Job: turn a bronze gear sector from a small chain drive. Datum: the point on the worm's axis level with the sector's pivot, which crosses at right angles 30.09 mm away.

- Sector: 40 teeth, normal module 1, 20° pressure angle, pitch radius 23.09 mm, 8 mm wide. One turn of it takes 5.71 turns of the worm, right-handed.
- Needle bearings: 6 mm bore, running straight on the shaft, from 8.2 to 14.2 mm each side.
- Thrust washers: 6.1 by 12 mm, faces 14.0 ± 0.1 mm apart, centred on the datum.
- Sprocket: 5.02 mm bore, from about 17 to 24 mm on one side, held by a 2 mm cross pin at 21.5 mm.

The chain brings up to 2.4 N m at stall. Thrust is 290 N at the joint's peak. It reverses constantly, in grease, and must never bind. Quantity: 20 a year.

Forty teeth over 5.71 give seven threads, and the centres leave a 7 mm pitch radius. That sets the lead angle at 30° and the lead at 25.4 mm.

Needles and bronze both run on this part, so it is 16MnCr5, case-hardened, with ground journals and polished flanks. A form tool that leans with the helix cuts the threads. Hardening stops short of the cross pin's end, which stays tough. There the 5 mm shaft with its 2 mm hole sees 2.4 N m / 16.2 mm³ = 148 MPa in torsion.

The threads are 13.2 mm long. Shoulders 11 mm across stand 13.75 mm apart, leaving 0.25 mm of end play, and still 0.15 mm when the washers are at their closest. They press on the bronze with 290 / 66 = 4.4 MPa. The journals are 5.996 mm; beyond its bearing the long end tapers to 5 mm, so the sprocket slides on freely.

The model, in CadQuery:

```python
"""Worm."""

import math
import cadquery as cq

LEAD_IN = 0.3
MODULE = 1
PRESSURE = 20
HELIX = 30
STARTS = 7
WORM_R = STARTS * MODULE / math.sin(math.radians(HELIX)) / 2
LEAD = 2 * math.pi * WORM_R * math.tan(math.radians(HELIX))
FLANK = math.degrees(math.atan(math.tan(math.radians(PRESSURE)) / math.cos(math.radians(HELIX))))  # in the worm's axial section
ADDENDUM = MODULE
DEDENDUM = 1.25 * MODULE
WORM_HALF, WORM_SHOULDER_D, WORM_STEP, WORM_END, END_PLAY = 6.6, 11, 16.5, 24, 0.25
WORM_JOURNAL_D = 5.996
THRUST_WASHER = (6.1, 12, 1)
SUPPORT_AT = 8
SUPPORT_T = 6.2
SPROCKET_SEAT_D = 5
CROSS_PIN, CROSS_PIN_AT = (2, 8), 21.5


def polar(r, angle):
    return r * math.cos(math.radians(angle)), r * math.sin(math.radians(angle))


def twisted(profile, width, twist):
    """A profile swept along z over a width, centred on z = 0, while it turns right-handed."""
    return profile.twistExtrude(width, twist).rotate((0, 0, 0), (0, 0, 1), -twist / 2).translate((0, 0, -width / 2))


def thread_half(r):
    """Half a thread's thickness along the worm, at this radius."""
    return LEAD / STARTS / 4 - (r - WORM_R) * math.tan(math.radians(FLANK))


def worm_section():
    """The worm across its axis: seven threads with straight axial flanks, a crest on x."""
    half = lambda r: thread_half(r) * 360 / LEAD
    radii = (WORM_R - DEDENDUM, WORM_R, WORM_R + ADDENDUM)
    worm = cq.Workplane("XY").moveTo(*polar(radii[0], -half(radii[0])))
    for k in range(STARTS):
        crest, after = 360 * k / STARTS, 360 * (k + 1) / STARTS
        rise, fall = [polar(r, crest - half(r)) for r in radii], [polar(r, crest + half(r)) for r in radii[::-1]]
        worm = (
            worm.threePointArc(rise[1], rise[2])
            .threePointArc(polar(radii[2], crest), fall[0])
            .threePointArc(fall[1], fall[2])
            .threePointArc(polar(radii[0], (crest + after) / 2), polar(radii[0], after - half(radii[0])))
        )
    return worm.close()


WORM_SHOULDER, WORM_SHORT = SUPPORT_AT - THRUST_WASHER[2] - END_PLAY / 2, SUPPORT_AT + SUPPORT_T

threads = twisted(worm_section(), 2 * WORM_HALF, 2 * WORM_HALF * 360 / LEAD)
r, seat, shoulder = WORM_JOURNAL_D / 2, SPROCKET_SEAT_D / 2, WORM_SHOULDER_D / 2
shaft = (
    cq.Workplane("XZ")
    .polyline([
        (0, -WORM_SHORT), (r - LEAD_IN, -WORM_SHORT), (r, LEAD_IN - WORM_SHORT), (r, -WORM_SHOULDER),
        (shoulder, -WORM_SHOULDER), (shoulder, WORM_SHOULDER), (r, WORM_SHOULDER),
        (r, WORM_STEP - r + seat), (seat, WORM_STEP), (seat, WORM_END - LEAD_IN), (seat - LEAD_IN, WORM_END), (0, WORM_END),
    ])
    .close()
    .revolve(360, (0, 0, 0), (0, 1, 0))
)
cross_hole = cq.Workplane("YZ", origin=(0, 0, CROSS_PIN_AT)).circle(CROSS_PIN[0] / 2).extrude(1.5 * r, both=True)

result = shaft.union(threads).cut(cross_hole)
```
